Small water jets drive a swimming robot, and this wheel moves the water in each of them, equally well in both directions. It turns at about 9000 rpm on a plain 2 mm steel shaft, tapered over its last 0.7 mm, that stands 7.5 mm up into a round chamber, 12 mm across and 10 mm high; a straight 6.5 mm duct crosses the chamber 4.5 mm to one side of the shaft and 5.5 mm above its floor. The motor gives 1.5 mN m lasting and 7 mN m stalled, the water is from a pool, and twenty wheels are needed a year.

Equal flow both ways calls for straight radial blades, which look the same to the water in either direction. Eight of them, 0.8 mm thick, stand on a 4.6 mm hub. That leaves gaps of about 1 mm at their roots, which a powder printer can clear.

The wheel is 11 mm across, so it runs 0.5 mm from the chamber's wall. It is 8.6 mm high, which leaves 0.7 mm above and below when centred and covers the duct's full height.

With a plain shaft the simplest fastening is a press fit. The bore is drawn at 1.95 mm and reamed after printing, and it grips the shaft over nearly 6 mm. Brittle printing resin could split under that lasting stretch. Sintered PA12 gives a little, and 1.3 mm of hub wall surrounds it. A 0.3 mm chamfer at the lower end finds the shaft.

The part in CadQuery (millimetres):

```python
"""Rotor; z = 0 is its lower end, 0.7 mm above the chamber's floor."""

import cadquery as cq

SEAT_CHAMFER = 0.3
MOTOR_SHAFT_D = 2
ROTOR_D = 11
ROTOR_H = 8.6
BLADES = 8
ROTOR_BORE = MOTOR_SHAFT_D - 0.05  # pressed on

rotor = cq.Workplane("XY").circle(2.3).extrude(ROTOR_H)

# each bar makes two opposite blades
bar = cq.Workplane("XY").rect(ROTOR_D, 0.8).extrude(ROTOR_H)
for i in range(BLADES // 2):
    rotor = rotor.union(bar.rotate((0, 0, 0), (0, 0, 1), i * 360 / BLADES))

rotor = rotor.cut(cq.Workplane("XY").circle(ROTOR_BORE / 2).extrude(ROTOR_H))
rotor = rotor.faces("<Z").edges(cq.selectors.RadiusNthSelector(0)).chamfer(SEAT_CHAMFER)

result = rotor
```
